The 230 V side of our bench mixer needs a carrier for its mains inlet, power switch and M4 protective-earth stud; 1,500 a year. It stands just inside the case's rear wall and closes an opening there, 84 mm wide, from 7 to 47 mm above the datum.

The datum is the top of four plastic bosses in the base. They lie 14 and 28 mm inside the carrier's outer face, 41 mm either side of the centre line, and have 2.95 mm holes. An iron frame begins 42 mm inside the outer face, and two towers leave 130 mm of width.

Seen from behind the machine:
- inlet: 4 mm left of centre, 27 mm up, cut-out 27.5 × 31.5 mm
- switch: 26 mm right, 27 mm up, cut-out 13 × 19.2 mm
- stud: 32 mm left, 35 mm up

Inlet and switch snap in, with latches 1.55 mm behind their flanges. Plugging in the cord pushes with up to 60 N, 32 mm up.

The panel takes the push of the plug and carries the protective earth. I make it from 1.5 mm galvanised steel, laser-cut with a single bend. The snap-in latches call for that thickness, steel puts the whole panel at earth through the stud, and 1,500 a year need no press tool.

The upright is 96 mm wide and 50 mm high. It overlaps the opening by 6 mm a side at the bottom and by 3 mm at the top. The foot runs 34 mm inward and stops 8 mm short of the iron frame.

Four 4 mm holes in the foot take 3.5 mm tapping screws. The plug's push bends the foot most at the outer pair, where 88 mm of width is left: 60 × 31 / (88 × 1.5² / 6) = 56 MPa. That is well below this steel's yield point.

The stud is clinched into a 4 mm hole, so that it cannot turn under its nut.

The part in FreeCAD (millimetres):

```python
"""Rear panel."""

import math

import FreeCAD as App
import Part
from FreeCAD import Vector


def corners(a, b, x=0, y=0):
    return [(x + i * a, y + j * b) for i in (-1, 1) for j in (-1, 1)]


REAR_T = 1.5
REAR_BEND_R = 1.5
REAR_W = 96
REAR_H = 50
REAR_FOOT = 34
REAR_SCREWS = corners(7, 41, -21)
INLET_AT, INLET_HOLE = (-4, 27), (27.5, 31.5)  # y and z; IEC 60320 C14 with fuse drawer
SWITCH_AT, SWITCH_HOLE, STUD_AT = (26, 27), (13, 19.2), (-32, 35)


def make_rear_panel():
    """An angle of sheet steel; its origin is the outer corner of the bend."""
    r = REAR_BEND_R + REAR_T

    def point(x, z):
        return Vector(x, -REAR_W / 2, z)

    def bend(radius):
        d = radius * math.sqrt(0.5)
        return Part.Arc(point(-r + radius, r), point(-r + d, r - d), point(-r, r - radius)).toShape()

    wall = Part.makePolygon([point(0, r), point(0, REAR_H), point(-REAR_T, REAR_H), point(-REAR_T, r)])
    foot = Part.makePolygon([point(-r, REAR_T), point(-REAR_FOOT, REAR_T), point(-REAR_FOOT, 0), point(-r, 0)])
    side = Part.Wire(wall.Edges + [bend(REAR_BEND_R)] + foot.Edges + [bend(r)])
    panel = Part.Face(side).extrude(Vector(0, REAR_W, 0))

    holes = []
    for (y, z), (w, h) in ((INLET_AT, INLET_HOLE), (SWITCH_AT, SWITCH_HOLE)):
        holes.append(Part.makeBox(REAR_T, w, h, Vector(-REAR_T, y - w / 2, z - h / 2)))
    holes.append(Part.makeCylinder(2, REAR_T, Vector(-REAR_T, *STUD_AT), Vector(1, 0, 0)))
    for x, y in REAR_SCREWS:
        holes.append(Part.makeCylinder(2, REAR_T, Vector(x, y, 0)))
    return panel.cut(holes)


result = make_rear_panel()
Part.show(result)
```
